To draw with a divider, the user slides a pencil in beside one steel point and clamps it. This part guides and holds the pencil, which is 7 to 8 mm across.

It is fixed for good on the leg's outer edge, which is straight here and about 4 mm thick. The line of that edge passes 2.2 mm outside the steel tip, and the lead should land within 10 mm of the tip. Taking the tip as datum, the leg is hardened over its last 7 mm and must not be softened there. Keep the part between 12 and 40 mm from the tip.

An M3 x 0.5 screw, with 3.9 mm of thread, comes in from the side away from the leg and presses on the pencil. The push along the pencil is 15 N. We make 8,000 a year.

A plain steel tube does the job. The 8.2 mm bore passes an 8 mm pencil, and 0.4 mm chamfers at both mouths lead it in.

The wall is a compromise. A thicker one gives the screw more thread but moves the lead away from the tip. At 1.4 mm it holds 2.8 pitches of M3. The outside is then 11 mm across, and the lead lands at most 5.5 + 2.2 = 7.7 mm from the tip.

I leave the outside round. It touches the leg along a line, where the current of a resistance weld concentrates, so no separate projection is needed. S355 welds well; the leg's C45 needs a preheat and a temper pulse.

The length is 10 mm. Placed to end 14 mm from the tip, the sleeve keeps the weld about 7 mm from the hardened zone.

It is turned and parted from tube, then cross-drilled and tapped through one wall only.

CAD program (FreeCAD, mm):

```python
"""Pencil sleeve.

The origin is the sleeve's middle, about 19 mm from the steel tip.
Z runs along the bore, and +X points away from the leg.
"""

import FreeCAD as App
import Part
from FreeCAD import Vector

SLEEVE_BORE = 8.2  # takes standard pencils of 7 to 8 mm
SLEEVE_D = 11
SLEEVE_L, SLEEVE_EDGE = 10, 0.4
CLAMP_D = 3

bottom = Vector(0, 0, -SLEEVE_L / 2)
part = Part.makeCylinder(SLEEVE_D / 2, SLEEVE_L, bottom).cut(
    Part.makeCylinder(SLEEVE_BORE / 2, SLEEVE_L, bottom)
)
rims = [e for e in part.Edges if isinstance(e.Curve, Part.Circle)]
part = part.makeChamfer(SLEEVE_EDGE, rims)

# tapped M3
clamp_hole = Part.makeCylinder(CLAMP_D / 2, SLEEVE_D, Vector(0, 0, 0), Vector(1, 0, 0))

result = part.cut(clamp_hole)
Part.show(result)
```
